The cutting head of a laser machine runs along a beam that itself travels front to rear at 500 mm/s, accelerating at 0.2 g; we need 300 beams a year. It rests on two carriages 1,664 mm apart, whose top faces lie 108 mm below the laser's axis, and carries on top, 68 mm below that axis, a 1,490 mm rail with M4 screws every 60 mm, 17 mm ahead of its centre line; the head's belt runs 17 mm behind that line, between an idler 765 mm left and a drive pulley 797 mm right of the middle. A mirror stands 850 mm to the left and 60 mm ahead of the centre line, the motor is 873 mm to the right, belt clamps limit the beam to 902 mm each way, and everything that travels, beam included, weighs 11 kg. In line with the rail, 764 mm each way from the middle, stands an end stop on two M4 screws. A drag chain's tray hangs under the beam on five M4 screws, 350 mm apart and 15 mm behind the centre line. The home switch sits on the front face, 758 mm to the right, and a cable bracket on the rear face, with screws 856 and 870 mm to the right.

Every gram here is accelerated with each step of the gantry, yet the beam has to stay straight under the rail. A hollow section in 6063-T6 weighs 4.3 kg at 1,800 mm; the same section in steel would weigh 12.6 kg, more than the whole gantry's 11 kg.

The section is 60 x 40 mm. The height fills the space between carriages and rail, and the width takes rail and belt side by side. With 11 kg spread over the span it sags 5 × 108 × 1,664³ / (384 × 69,000 × 221,000) = 0.4 mm.

The walls are unequal, which is why it has its own extrusion die. Top and bottom are 6 mm, enough for seven turns of an M5 thread, so rail, pulley supports, motor and carriages screw straight into them. The sides are 3 mm. They take only the home switch's M3 threads and two M4 rivet nuts for a cable bracket.

After sawing, all holes are drilled in a jig, which places rail, pulleys and mirror from one reference.

The model, in OpenSCAD:

```openscad
// Gantry beam. Its origin is the middle of its top face, 68 mm under the laser's axis; y points to the rear.
// RAIL_X, X_IDLER, X_DRIVE, X_MOTOR, CABLE_BRACKET_X and MIRROR_X count from the cabinet's left wall, which is MID left of the origin.

$fn = 96;

SIDES = [-1, 1];
WIDTH = 1960;
MID = WIDTH / 2;
RAIL_X = 148;
X_TRAVEL = 1400;
HEAD_OFFSET = 60;
RAIL_PITCH = 60;
BLOCK_H = 28;
X_RAIL_L = 1490;
X_RAIL_Y = -17;
HEAD_PLATE_W = 70;
OVERTRAVEL = 8;
BUFFER_L = 15;
END_STOP_T = 12;
END_STOP_SCREWS = [[-12, 0], [12, 0]];
X_END_STOP = (X_TRAVEL + HEAD_PLATE_W + END_STOP_T) / 2 + OVERTRAVEL + BUFFER_L;
BEAM_L = 1800;
BEAM_W = 60;
BEAM_H = 40;
BEAM_WEB = 3;
BEAM_FLANGE = 6;
BEAM_RADII = [1, 2];
BEAM_SCREWS = [[-27, -18], [-27, 18], [-52, -12], [-52, 12]];
TRAY_SCREWS = [for (x = [-700:350:700]) [x, 15]];
SENSOR_HOLES = [[-5.5, -34], [5.5, -34]];
STEEL_GAP = 2;
X_TARGET = 54;
X_TARGET_H = 3.3;  // a screw's head under the head plate
X_HOME = X_TRAVEL / 2 + X_TARGET + 4;
X_HOME_UP = BLOCK_H - X_TARGET_H - STEEL_GAP;
X_BELT_Y = 17;
X_IDLER = 215;
X_DRIVE = 1777;
PULLEY_BLOCK_SCREWS = [[23, -6], [23, 6]];
FORK_SCREWS = [[41, -7], [41, 7]];
TENSION_SCREWS = [[65, -7], [65, 7]];
X_MOTOR = X_DRIVE + 76;
X_MOTOR_SCREWS = [[-37, -15], [-37, 12]];
CABLE_BRACKET_X = 1864;
CABLE_BRACKET_SCREWS = [[-14, 0], [-28, 0]];
MIRROR_X = 130;
MIRROR_BASE_SCREWS = [[-10, 45], [20, 45]];
RIVET_NUT_SHANK = 6;
RIVET_NUT_HEAD = 0.5;
RIVET_NUT_GRIP = 3;
eps = 0.01;

function row(pitch, count) = [for (k = [0:count - 1]) (k - (count - 1) / 2) * pitch];

function shifted(spots, u, v) = [for (p = spots) p + [u, v]];

function rail_holes(length) = row(RAIL_PITCH, floor(length / RAIL_PITCH) + 1);

// The tapped holes along a rail's bed: the rail's own, and those of both end stops.
function guide_holes(length, end_stop) = concat(
    rail_holes(length),
    [for (side = SIDES, p = END_STOP_SCREWS) side * end_stop + p[0]]
);

module discs(diameter, spots) {
    for (p = spots)
        translate(p)
            circle(d = diameter);
}

module area(u0, u1, v0, v1, radius) {
    offset(r = radius)
        offset(delta = -radius)
            translate([u0, v0])
                square([u1 - u0, v1 - v0]);
}

module along_x(length) {
    rotate([90, 0, 90])
        linear_extrude(length, center = true)
            children();
}

module top_holes(diameter, spots) {
    translate([0, 0, -10])
        linear_extrude(10 + eps)
            discs(diameter, spots);
}

module bottom_holes(diameter, spots) {
    translate([0, 0, -BEAM_H - eps])
        linear_extrude(10 + eps)
            discs(diameter, spots);
}

// Lightly countersunk holes through the tube wall, down from z = 0.
module rivet_nut_seats(shank_d, spots) {
    shank = shank_d / 2;
    bottom = -RIVET_NUT_GRIP - eps;
    for (p = spots)
        translate(p)
            rotate_extrude()
                polygon([
                    [0, bottom],
                    [shank, bottom],
                    [shank, -RIVET_NUT_HEAD],
                    [shank + RIVET_NUT_HEAD + eps, eps],
                    [0, eps]
                ]);
}

module gantry_beam() {
    top_m5 = concat(
        [for (p = concat(FORK_SCREWS, TENSION_SCREWS)) [X_IDLER - MID - p[0], X_BELT_Y + p[1]]],
        shifted(PULLEY_BLOCK_SCREWS, X_DRIVE - MID, X_BELT_Y),
        shifted(X_MOTOR_SCREWS, X_MOTOR - MID, 0),
        shifted(MIRROR_BASE_SCREWS, MIRROR_X - MID, -HEAD_OFFSET)
    );
    difference() {
        along_x(BEAM_L)
            area(-BEAM_W / 2, BEAM_W / 2, -BEAM_H, 0, BEAM_RADII[0]);
        along_x(BEAM_L + 2 * eps)
            area(BEAM_WEB - BEAM_W / 2, BEAM_W / 2 - BEAM_WEB, BEAM_FLANGE - BEAM_H, -BEAM_FLANGE, BEAM_RADII[1]);

        // M4 for a size 15 rail and its end stops
        top_holes(4, [for (x = guide_holes(X_RAIL_L, X_END_STOP)) [x, X_RAIL_Y]]);
        top_holes(5, top_m5);
        bottom_holes(5, [for (side = SIDES, p = BEAM_SCREWS) [side * (MID - RAIL_X - p[0]), p[1]]]);
        bottom_holes(4, TRAY_SCREWS);

        translate([0, 6 - BEAM_W / 2, 0])
            rotate([90, 0, 0])
                linear_extrude(6 + eps)
                    discs(3, shifted(SENSOR_HOLES, X_HOME, X_HOME_UP));

        translate([CABLE_BRACKET_X - MID, BEAM_W / 2, -BEAM_H / 2])
            rotate([-90, 0, 0])
                rivet_nut_seats(RIVET_NUT_SHANK, CABLE_BRACKET_SCREWS);
    }
}

gantry_beam();
```
